- What it does: closes the inner side of a robot wrist's strain wave gear, and carries the inner end of the gear's input shaft.
- Datum: the floor of the wrist's bore; toward the gear is positive, mm.
- Wrist: bore Ø70 H6, eight M3 threads on Ø64. The gear's long screws pass through this part into them.
- Gear: its face lies at 2, with an O-ring of 54 bore and 1 cord that seals on this part. Its cup is open here, 33.6 inside.
- Shaft bearing 608 (8 × 22 × 7): 3.5 to 10.5. Its inner ring is pressed on the shaft, which another bearing locates, so its outer ring must be free to slide lengthwise in this part.
- Wave generator's hub: Ø18, from 12 on.
- Bearing load 30 N at 5,000 rpm, in the gear's grease.
- 300 a year.

This part helps to decide how true the wave generator runs, so its outer edge and bearing seat matter most. It is turned from 6061 bar in two set-ups, and the eight holes are drilled in a jig.

The disc is 2 mm thick, as the gear's place demands. That is enough, since the gear clamps it flat against the wrist. Its edge is Ø69.99, 0.01 mm under the bore's size, and centres the bearing. The face toward the gear is plain where the O-ring lies.

A Ø28 hub reaches into the gear's open cup, with 2.8 mm of air all round. Using the cup's room keeps the wrist narrow. The hub ends at 10.5 mm, short of the wave generator.

The bearing's seat is Ø22.02, so the outer ring goes in by hand and can slide. The floor is at 2.5 mm, 1 mm behind the bearing, so warmth or tolerances can't push the shaft against it. The floor is closed and keeps the grease in.

CAD program (CadQuery, mm):

```python
"""J5 gear cover."""

import cadquery as cq

LEAD = 0.5
REGISTER = 0.01  # comes off the diameter of pilots that centre a gear and its input shaft
TIGHT = 0.02
CLEAR = {3: 3.4, 4: 4.5, 5: 5.5}

# G14, a housed strain wave gear of the hat type
G14_OUTER = 70
G14_OUTER_CIRCLE = 64
G14_OUTER_COUNT = 8
G14_SCREW = 3

# 608 bearing
B608_OUTSIDE = 22
B608_WIDTH = 7
B608_SLIDING_HOUSING = B608_OUTSIDE + TIGHT  # G7: the outer ring goes in by hand, and can float

J5_COVER = 2


def register(d):
    """The radius of a pilot that centres a gear or its input shaft in a bore of d."""
    return (d - REGISTER) / 2


FLOAT = 1  # left behind the floating bearing, so that the other bearing alone locates the shaft


def gear_cover(web):
    """It closes a gear's brim side, z = 0 on the seat; its hub reaches into the cup, and the input shaft's inner bearing floats in it."""
    r, floor, mouth = B608_SLIDING_HOUSING / 2, web + 1.5 - FLOAT, web + 1.5 + B608_WIDTH
    return (
        cq.Workplane("XY")
        .circle(register(G14_OUTER))
        .extrude(web)
        .edges("%CIRCLE")
        .chamfer(LEAD)
        # screw holes
        .faces(">Z")
        .workplane(origin=(0, 0, web))
        .polarArray(G14_OUTER_CIRCLE / 2, 180 / G14_OUTER_COUNT, 360, G14_OUTER_COUNT)
        .hole(CLEAR[G14_SCREW])
        # hub and bearing seat
        .faces(">Z")
        .workplane(origin=(0, 0, web))
        .circle(r + 3)
        .extrude(mouth - web)
        .faces(">Z")
        .workplane(origin=(0, 0, mouth))
        .hole(2 * r, mouth - floor)
        .faces(">Z")
        .edges()
        .chamfer(LEAD)
    )


result = gear_cover(J5_COVER)
```
